Each wire shelf in our refrigerator rests on four small clips, which are fitted to slotted uprights by hand, without tools. With five shelves that is 20 a refrigerator, or 20,000 a year.

The upright's face is 1 mm sheet, with 11 mm of free space behind it. Its slots are 10 mm wide and 8 mm high, with 23 mm of plain sheet below each. The shelf's side rod is 6 mm thick and runs parallel to that face, its centre 5 mm away. It lies on the clip and presses down with up to 110 N.

A locker box stands underneath, its top 17 mm below the rod's underside. The clip must stay put under load, but lift out when the shelf is removed for cleaning. Expect cold, damp air and wiping with detergent or ethanol.

At 20,000 a year, a die repays itself. The clip is blanked from 1.5 mm HC260LA strip and formed on a multi-slide, then tumbled and zinc-plated. This steel is stronger than DC01, yet still takes the clip's tight bends of 0.75 mm inside radius. It springs back more, so the tools overbend it.

One strip, 9.4 mm wide for the 10 mm slot, makes three things:

- **Hook.** It is 6.2 mm high, so it passes the 8 mm slot level. Lowered, it hangs 4.7 mm behind the sheet, and the load keeps it there.
- **Ledge.** It is flat for about 8.6 mm, and the rod bears 5 mm out.
- **Brace.** It folds back at 45 degrees and meets the upright about 12 mm below the ledge's top. Without it, the clip would tip forward under the rod, as the hook can swing away from the sheet. With it, the foot pushes on the plain sheet with about 55 N. This stops the clip from tipping but doesn't spare the ledge: the push acts 11.2 mm below the ledge's mid-thickness and bends it, from the rod to the fold, at 55 x 11.2 / 3.5 = 176 MPa. DC01 can yield from 140 MPa, so a clip of that steel could sag under full load. HC260LA yields at 260 MPa or more, which is why the strip is made of it.

The clip reaches 13 mm down, so it clears the locker box by 4 mm.

The model, in build123d:

```python
"""Shelf clip. Hook, ledge and brace; x = 0 is the pilaster's face and z = 0 the ledge."""

from itertools import pairwise
from math import radians, sin
from build123d import *

STIFF = 1.0
CLIP_T, CLIP_W, CLIP_R = 1.5, 9.4, 0.75  # strip of HC260LA; DC01 could sag


def bent(plane, points, t, span, r=None):
    """A bent strip of sheet: the points follow one face, and the metal lies to their left."""
    face = [Vector(p) for p in points]
    left = [(b - a).normalized().rotate(Axis.Z, 90) for a, b in pairwise(face)]
    back = [p + (a + b) * t / (1 + a.dot(b)) for p, a, b in zip(face, left[:1] + left, left + left[-1:])]
    way = Vector(*map(abs, plane.z_dir))
    with BuildPart() as strip:
        with BuildSketch(Plane(way * min(span), plane.x_dir, plane.z_dir)) as section:
            Polygon(*face, *back[::-1], align=None)
            for p, q, (a, b) in zip(face[1:], back[1:], pairwise(left)):
                inner, outer = (q, p) if a.cross(b).Z > 0 else (p, q)
                fillet(section.vertices().sort_by_distance(inner)[0], r or t)
                fillet(section.vertices().sort_by_distance(outer)[0], (r or t) + t)
        extrude(amount=abs(span[1] - span[0]), dir=way)
    return strip.part


hook, foot = STIFF + CLIP_R + CLIP_T, -CLIP_T * sin(radians(45))

result = bent(Plane.XZ, [(hook, -6.2), (hook, 0), (-13 + foot, 0), (foot, -13)], CLIP_T, (-CLIP_W / 2, CLIP_W / 2), CLIP_R)
```
